Operators must see the slides while a hinged hood is shut. Design the clear wall that hangs from the hood round the front and both sides. Datum with the hood shut: deck surface, centre line, y from the instrument's rear.

- Hood skirt: lower edge at z = 178. Level with the frame's screws it is 419 mm wide inside, its front is at y = 570 and its front corners have about 47 mm radius.
- Inner frame: 412 mm wide outside, M4 threads in its sides at y = 165 and 275, z = 188.
- A tower stands behind, its front at y = 140.
- The closed hood rests on two 3 mm bumpers at x = ±140, y = 565.
- Handle on the front: M4, 96 mm apart, level, z = 35. Magnetic catch inside: M3 at x = ±12, z = 8.5.

The hood is lifted by that handle with up to 30 N; the catch pulls 15 N. Splashes of ethanol, water and oil. 250 a year.

One sheet bent round three sides has no corner joint to leak or to block the view. I use 3 mm PET: it is clear, tough enough for daily handling and bends hot without a mould.

Inside it is 412 mm wide, to lie on the frame; outside it is 418 mm, to pass within the hood's skirt. The bends have 44 mm inside radius, so the outside follows the hood's 47 mm corners. The front's outer face is at y = 569.

The lower edge is at z = 3 and rests on the bumpers. The top edge is at z = 198, 20 mm up inside the skirt, so splashes cannot fly straight out between them. Drops that land on the hood above that edge can still run down between skirt and visor; a bead of silicone along the edge, laid once the hood is screwed on, must close this way. The sides end 3 mm before the tower.

The frame's M4 screws pass through 6 mm holes, which leave play for bending errors and for plastic that grows more than metal. Handle and catch have 5 and 4 mm holes. All are laser cut before bending.

The part in OpenSCAD (millimetres):

```openscad
// Visor. Heights here count from 128 mm below the deck surface; x and y are as in the brief.

$fn = 96;

HANDLE_PITCH = 96;
SW = 412;
SD = 570;
SH = 303;
TOWER = 140;
DECK = 128;
HOOD_W = 426;
GASKET = 3;
VISOR_T = 3;
HOOD_SCREWS = [for (x = [0.2 - HOOD_W / 2, HOOD_W / 2 - 0.2], y = [165, 275]) [x, y, 316]];
HOOD_HANDLE = [0, SD - 1, DECK + 35];
HOOD_CATCH = [0, HOOD_HANDLE[1] - VISOR_T, DECK + 0.5];  // set on its slots this far off the steel deck, it pulls half its rating, 15 N
CATCH_X = [-12, 12];
CATCH_SCREWS = [for (x = CATCH_X) HOOD_CATCH + [x, VISOR_T, 8]];
HANDLE_SCREWS = [for (x = [-HANDLE_PITCH / 2, HANDLE_PITCH / 2]) HOOD_HANDLE + [x, -VISOR_T, 0]];

half = SW / 2 + VISOR_T;
front = HOOD_HANDLE[1];
back = TOWER + 3;
bottom = DECK + GASKET;
top = SH + 23;
radius = 44;  // inside the bends
eps = 0.1;

// Area within the visor's outer face, or within its inner face at an inset of the sheet's thickness.
module outline(inset = 0, start = back) {
    bend = radius + VISOR_T;
    hull() {
        for (x = [bend - half, half - bend])
            translate([x, front - bend])
                circle(r = bend - inset, $fn = 192);
        translate([inset - half, start])
            square([2 * (half - inset), 1]);
    }
}

// Holes along z, turned to the face that they go through.
module holes(places, d, turn, depth = 6) {
    for (p = places)
        translate(p)
            rotate(turn)
                cylinder(d = d, h = 2 * depth, center = true);
}

difference() {
    translate([0, 0, bottom])
        linear_extrude(height = top - bottom)
            difference() {
                outline();
                outline(VISOR_T, back - eps);
            }
    holes(HOOD_SCREWS, 6, [0, 90, 0], 8);
    holes(HANDLE_SCREWS, 5, [90, 0, 0]);
    holes(CATCH_SCREWS, 4, [90, 0, 0]);
}
```
